When a baby holds the wheels of a motor toy, this gear has to slip on its 2 mm steel shaft at about 32 mN m: normal work needs 16, and the motor stalls at 40. It is driven by a 12-tooth pinion of module 0.8, 16.8 mm away, which must be slowed 2.5 times; below it lies a 12.4 mm disc, pressed on the shaft, with six radial V grooves, 0.64 mm deep and 0.64 mm wide at their flat floor, that slope 35 degrees. From above, a coil spring of 3.3 mm outside diameter, whose end stands 2.8 mm over the disc, presses with 4.6 N, and with 5.2 N once lifted 0.6 mm; the parts are greased, and 150,000 are made a year.

Slowing 12 teeth by 2.5 takes 30 teeth, and module 0.8 puts them at the given distance. Acetal suits both jobs, sliding on the shaft and clicking over the grooves, and it is moulded with the clutch's teeth in one shot.

Six V ridges, 0.6 mm high, stand on the underside between 4 and 6 mm radius. They ride out of the grooves when overloaded. With friction 0.2 the torque at their outer ends is 5.2 N x tan(35 + 11 degrees) x 6 mm = 32 mN m. Ridges further in would slip too soon with this spring.

The gear is 2.8 mm thick, as the spring's seat asks. A ring 1 mm deep is taken out of the upper face, which leaves a web of 1.8 mm beside a rim of about 2 mm, so the walls cool evenly. The hub keeps its full height, for the spring and for length on the shaft. The bore of 2.15 mm runs free.

The part in build123d (millimetres):

```python
"""Clutch gear."""

import math
from build123d import *

PIN_D = 2.0
PLAY = 0.15
RUN_D = PIN_D + PLAY
THIRD = (0.8, 12, 30)
SHIFT, BACKLASH = 0.3, 0.2  # in modules
GEAR_T = 2.8
CLUTCH_H = 0.6
CLUTCH_FLANK = 55


def sin(degrees):
    return math.sin(math.radians(degrees))


def cos(degrees):
    return math.cos(math.radians(degrees))


def tan(degrees):
    return math.tan(math.radians(degrees))


def polar(radius, angle):
    return radius * cos(angle), radius * sin(angle)


def turned(*points, arc=360):
    """A profile (radius, z), turned about z."""
    return Solid.revolve(Face(Wire.make_polygon([(r, 0, z) for r, z in points])), arc, Axis.Z)


def bore(d, mouth, floor, at=(0, 0), lead=0.3):
    """A straight hole along z with a lead-in at its mouth."""
    way = math.copysign(lead, floor - mouth)
    return Pos(*at) * turned((0, mouth - way), (d / 2 + lead, mouth - way), (d / 2 + lead, mouth), (d / 2, mouth + way), (d / 2, floor), (0, floor))


def half_tooth(module, teeth, shift, radius):
    """Half the angle that a 20 degree involute tooth takes up at that radius."""
    involute = lambda a: math.tan(a) - a
    base = module * teeth / 2 * cos(20)
    return math.degrees((math.pi / 2 + 2 * shift * tan(20) - BACKLASH / 2) / teeth + involute(math.radians(20)) - involute(math.acos(min(base / radius, 1))))


def spur(module, teeth, z0, z1):
    """A spur gear with a tooth on +x; pinions are shifted out and their wheels in."""
    shift = SHIFT if teeth < 17 else -SHIFT
    pitch = module * teeth / 2
    root, tip = pitch + (shift - 1.2) * module, pitch + (shift + 0.9) * module
    start = max(root, pitch * cos(20))
    flank = [(r, half_tooth(module, teeth, shift, r)) for r in (start, (start + tip) / 2, tip)]
    edges = []
    for k in range(teeth):
        up, down = ([Vector(*polar(r, k * 360 / teeth + hand * a), z0) for r, a in flank] for hand in (-1, 1))
        feet = [Vector(*polar(root, angle), z0) for angle in (k * 360 / teeth - flank[0][1], k * 360 / teeth + flank[0][1], (k + 1) * 360 / teeth - flank[0][1])]
        edges += [Edge.make_three_point_arc(*up), Edge.make_line(up[2], down[2]), Edge.make_three_point_arc(*down[::-1]), Edge.make_line(feet[1], feet[2])]
        if start > root:
            edges += [Edge.make_line(feet[0], up[0]), Edge.make_line(down[0], feet[1])]
    return Solid.extrude(Face(Wire(edges)), (0, 0, z1 - z0))


def clutch_ridges(inner, outer, z, way, play=0.0):
    """Six V ridges on the face at z; they ride out of the disc's grooves under overload."""
    high = CLUTCH_H + play
    top, foot = 0.3 + play / 2, 0.3 + play / 2 + (high + 0.1) * tan(CLUTCH_FLANK)
    corners = [(inner, y, z + way * h) for y, h in ((-foot, -0.1), (foot, -0.1), (top, high), (-top, high))]
    ridge = Solid.extrude(Face(Wire.make_polygon(corners)), (outer - inner, 0, 0))
    return [Rot(0, 0, 60 * k) * ridge for k in range(6)]


with BuildPart() as gear:
    add(spur(THIRD[0], THIRD[2], 0, GEAR_T))
    add(turned((3.4, GEAR_T), (3.45, GEAR_T - 1), (8.8, GEAR_T - 1), (8.85, GEAR_T)), mode=Mode.SUBTRACT)
    add(clutch_ridges(4, 6, 0, -1))
    add(bore(RUN_D, 0, GEAR_T + 1), mode=Mode.SUBTRACT)

result = gear.part
```
